A robot's elbow joint and its forearm stand at right angles. One piece must join them and let eight wires through, the thickest 1.8 mm. Datum: where the two axes cross; joint axis z, forearm axis x, in mm.

- Joint output, below: a spigot of 99.97 diameter reaches up to z -46, with sixteen M4 radial threads at z -50.9. An O-ring round it at z -55.2, 100.7 across until it is squeezed, seals against this piece's bore. The joint's housing, 114 across, turns below z -58.
- Forearm: a spigot of 75.97 diameter, 8.7 long, whose shoulder seats at x 74. It has twenty M3 radial threads at x 68.9.
- Stretched rubber bands, 1.8 thick, cover both rows of screws and stand 0.8 proud of the skin.

The joint gives 150 N m at peak, which reaches the forearm as bending. People may touch it, so no edges or crevices. 600 a year.

The wires and the two round ends call for a hollow quarter turn. It is cast in A356 in a gravity die round a sand core, because a steel core can't be drawn out of a curved room. Only the ends are milled and drilled, and the skin is painted white.

The body blends from 110 mm across at the joint to 86 mm at the forearm, with walls of about 6.5 mm. The joint's socket is 100 mm wide and 11 mm deep, the forearm's 76 mm and 9 mm. Around each, the skin steps in by 1 mm as a seat for the band, which leaves 4 mm of wall for the countersunk screws.

At the joint, sixteen M4 share 150 N m / 0.05 m, or 188 N each. The weakest place is the forearm's socket at its twenty holes. There 150 N m of bending causes about 12 MPa, low for this alloy even under repeated load.

The part in FreeCAD (millimetres):

```python
"""Elbow fitting."""

import math
import FreeCAD as App
import Part
from FreeCAD import Vector

ELBOW_OFFSET = 119  # the forearm steps back from the upper arm
GAP = 1  # between a housing's mouth and the link that its output carries
LEAD = 0.5  # lead-in chamfer
EDGE = 0.3  # broken edge
CLEAR = {2: 2.4, 2.5: 2.9, 3: 3.4, 4: 4.5, 5: 5.5, 6: 6.6, 8: 9}
SUNK_HEAD = 2.24  # ISO 10642 head, in diameters
SINK = 0.3  # a countersunk head lies this far under the face


class Seam:
    """A group of named sizes."""

    def __init__(self, od, fit, depth, screw, count):
        self.od = od
        self.fit = fit
        self.depth = depth
        self.screw = screw
        self.count = count


REBATE = 1  # depth of the band's seat
BAND_BACK = 0.5  # behind the spigot
SET_BACK = 0.6  # the screws lie so far behind the middle of a socket, to leave metal at its end
ENTRY = round(LEAD / math.tan(math.radians(30)), 2)  # length of a socket's lead-in
SEAM_M = Seam(od=110, fit=100, depth=11, screw=4, count=16)
SEAM_E = Seam(od=86, fit=76, depth=9, screw=3, count=20)
MOUTH = 61
BEND_PORT = 74
BEND_DROP = ELBOW_OFFSET - MOUTH - GAP
BEND_WALL = 4.5
BEND_SECTIONS = 7


def polar(r, angle):
    return r * math.cos(math.radians(angle)), r * math.sin(math.radians(angle))


def drilled(d, depth):
    return Part.makeCylinder(d / 2, depth, Vector(0, 0, -depth))


def countersunk(m, depth):
    """A clearance hole whose countersink takes an ISO 10642 head."""
    rim = SUNK_HEAD * m / 2 + SINK + EDGE
    height = rim - CLEAR[m] / 2
    cone = Part.makeCone(CLEAR[m] / 2, rim, height, Vector(0, 0, EDGE - height))
    return drilled(CLEAR[m], depth).fuse(cone)


def around(seam, r, z):
    """The radial screws' places on radius r, looking outward."""
    outward = App.Placement(Vector(r, 0, z), App.Rotation(Vector(0, 1, 0), 90))
    return [App.Placement(Vector(0, 0, 0), App.Rotation(Vector(0, 0, 1), (k + 0.5) * 360 / seam.count)) * outward
            for k in range(seam.count)]


def screw_line(seam):
    """From the socket's end to its screws."""
    return seam.depth / 2 + SET_BACK


def socket_holes(seam, end):
    """end: the socket's end face, with z pointing out of it."""
    return [end * at for at in around(seam, seam.od / 2 - REBATE, -screw_line(seam))]


def socket_room(seam):
    """What a socket takes out of a link: the bore with its lead-in."""
    r = seam.fit / 2
    lead_in = Part.makeCone(r, r + LEAD, ENTRY, Vector(0, 0, -ENTRY))
    return drilled(seam.fit, seam.depth).fuse(lead_in)


def cut_socket(link, seam, end):
    link = link.cut(socket_room(seam).transformed(end.toMatrix()))
    hole = countersunk(seam.screw, (seam.od - seam.fit) / 2)
    return link.cut([hole.transformed(at.toMatrix()) for at in socket_holes(seam, end)])


BEND_ENDS = (
    (SEAM_M, App.Placement(Vector(0, 0, -BEND_DROP), App.Rotation(Vector(1, 0, 0), 180))),
    (SEAM_E, App.Placement(Vector(BEND_PORT, 0, 0), App.Rotation(Vector(0, 1, 0), 90))),
)


def bend_body(r0, r1):
    """A quarter turn from radius r0 at the elbow joint to r1 at the forearm, between the two sockets."""
    z0, x1 = -BEND_DROP + SEAM_M.depth + BAND_BACK, BEND_PORT - SEAM_E.depth - BAND_BACK
    wires = []
    for k in range(BEND_SECTIONS):
        t = k / (BEND_SECTIONS - 1)
        c, s = polar(1, 90 * t)
        back = Vector(x1 - (x1 + r0) * c, 0, z0 + (r1 - z0) * s)
        crook = Vector(x1 - (x1 - r0) * c, 0, z0 - (r1 + z0) * s)
        across = crook - back
        ellipse = Part.Ellipse(Vector(0, 0, 0), across.Length / 2, r0 + (r1 - r0) * t * t * (3 - 2 * t)).toShape()
        ellipse.Placement = App.Placement((back + crook) * 0.5, App.Rotation(Vector(1, 0, 0), across))
        wires.append(Part.Wire([ellipse]))
    return Part.makeLoft(wires, True, False, False, 8)


def bend_rooms():
    return SEAM_M.od / 2 - BEND_WALL - 2, SEAM_E.od / 2 - BEND_WALL - 2


def make_elbow_fitting():
    bend = bend_body(SEAM_M.od / 2, SEAM_E.od / 2).cut(bend_body(*bend_rooms()))
    for (seam, end), room in zip(BEND_ENDS, bend_rooms()):
        length = seam.depth + BAND_BACK
        socket = drilled(seam.od - 2 * REBATE, length)
        bend = bend.fuse(socket.transformed(end.toMatrix())).removeSplitter()
        bend = bend.cut(drilled(2 * room, length).transformed(end.toMatrix()))
        bend = cut_socket(bend, seam, end)
    return bend.removeSplitter()


result = make_elbow_fitting()
Part.show(result)
```
